A toy robot is turned on and off at its back by a small slide switch that sits too deep for a finger. Design the piece that brings its motion outside.

Distances run outward from the switch body's face, in mm.

- Switch stem: 2 × 2, 7 long, sliding 2 sideways in all.
- Back shell: its curved wall starts at about 1.6 at the top of the opening and ends at about 6 outside.
- Opening in the wall: 8.6 wide along the slide, 5.0 high, centred on the travel.
- A child's finger must find and move it, so it should stand out 3 or more.
- It must not come out through the opening, and no gap beside it may lead inside.
- The stem is in place before the shell goes on from behind.
- Black; 50,000 a year.

The cap must go on the stem before the shell and then be unable to leave. A flange behind the wall does this. I mould it in black ABS, which grips a pressed stem without cracking easily.

The body is 6 × 4.4 mm, so it slides its 2 mm in the opening with 0.3 mm to spare all round. It ends about 10 mm from the switch, some 4 mm outside the wall. Three ridges, 0.5 mm high and 2 mm apart, give the finger a hold.

The flange is 12 mm wide and 5.6 mm high. At either end of the travel it still reaches 5 mm from the opening's centre, past the edge at 4.3, and it reaches 0.3 mm past the edges above and below. So it can't pass, and seen straight on it covers the opening all round. A flat flange 1 mm thick and 4.8 mm high clears the curved wall above by less than 0.1 mm, so it can hardly be higher. Yet it is 0.1 mm short of the opening above and below, and at the bottom it lies about 2.5 mm inside the wall, so gaps lead inside. The outer face therefore follows the inside of the wall, a curve of 10.6 mm radius, at a distance of 0.2 mm, which makes the flange about 0.4 mm thick at the top and 3.3 mm at the bottom. Only those 0.2 mm, which it needs to slide, are left between flange and wall.

A 1.97 mm square socket, 6.4 mm deep, presses on the 2 mm stem and leaves 1.2 mm walls above and below. A lead-in guides the stem.

CAD program (CadQuery, mm):

```python
"""Switch cap. Pressed on the switch's stem; its ridged end stands 4 out of the back shell.

X runs along the slide, Y up and Z outward from the flange's inner face, which lies 0.6 outside the switch body's face.
"""

import cadquery as cq

DRAFT = 0.7
LEAD_IN = 0.3
SWITCH = (8.6, 4.4, 4.4)
SWITCH_AT = (-9, 28.6)
SWITCH_KNOB = (2, 7)
SLIDER, SLIDER_FLANGE, SLIDER_Y = (6, 4.4, 9), (12, 5.6, 4), 31.4  # the cap on its stem: wide, high, long; the flange lies behind the shell's slot, and is cut back to follow the wall
SHELL_INSIDE_R, SHELL_INSIDE_AT, FLANGE_PLAY = 10.6, (-4.52, -6.95), 0.2  # the curve of the wall's inside, its centre (y, z), and the flange's distance from it
SLIDER_SOCKET, SLIDER_RIDGE, SLIDER_RIDGE_PITCH = 1.97, (1.3, 3.6, 0.5), 2

depth = SWITCH_AT[1] + SWITCH[1] / 2 + SWITCH_KNOB[1] - SLIDER_Y

along_slide = cq.Workplane("YZ", origin=(-10, *SHELL_INSIDE_AT))
flange = (
    cq.Workplane("XY")
    .rect(*SLIDER_FLANGE[:2])
    .extrude(SLIDER_FLANGE[2], taper=DRAFT)
    .intersect(along_slide.circle(SHELL_INSIDE_R - FLANGE_PLAY).extrude(20))  # the flange's outer face follows the wall
)

stem = cq.Workplane("XY").rect(*SLIDER[:2]).extrude(SLIDER[2], taper=DRAFT)
ridges = (
    cq.Workplane("XY", origin=(0, 0, SLIDER[2]))
    .pushPoints([(k * SLIDER_RIDGE_PITCH, 0) for k in (-1, 0, 1)])
    .rect(*SLIDER_RIDGE[:2])
    .extrude(SLIDER_RIDGE[2], taper=15)
)

socket = cq.Workplane("XY").rect(SLIDER_SOCKET, SLIDER_SOCKET).extrude(depth)
lead_in = (
    cq.Workplane("XY")
    .rect(SLIDER_SOCKET + 2 * LEAD_IN, SLIDER_SOCKET + 2 * LEAD_IN)
    .extrude(LEAD_IN, taper=45)
)

result = flange.union(stem).union(ridges).cut(socket).cut(lead_in)
```
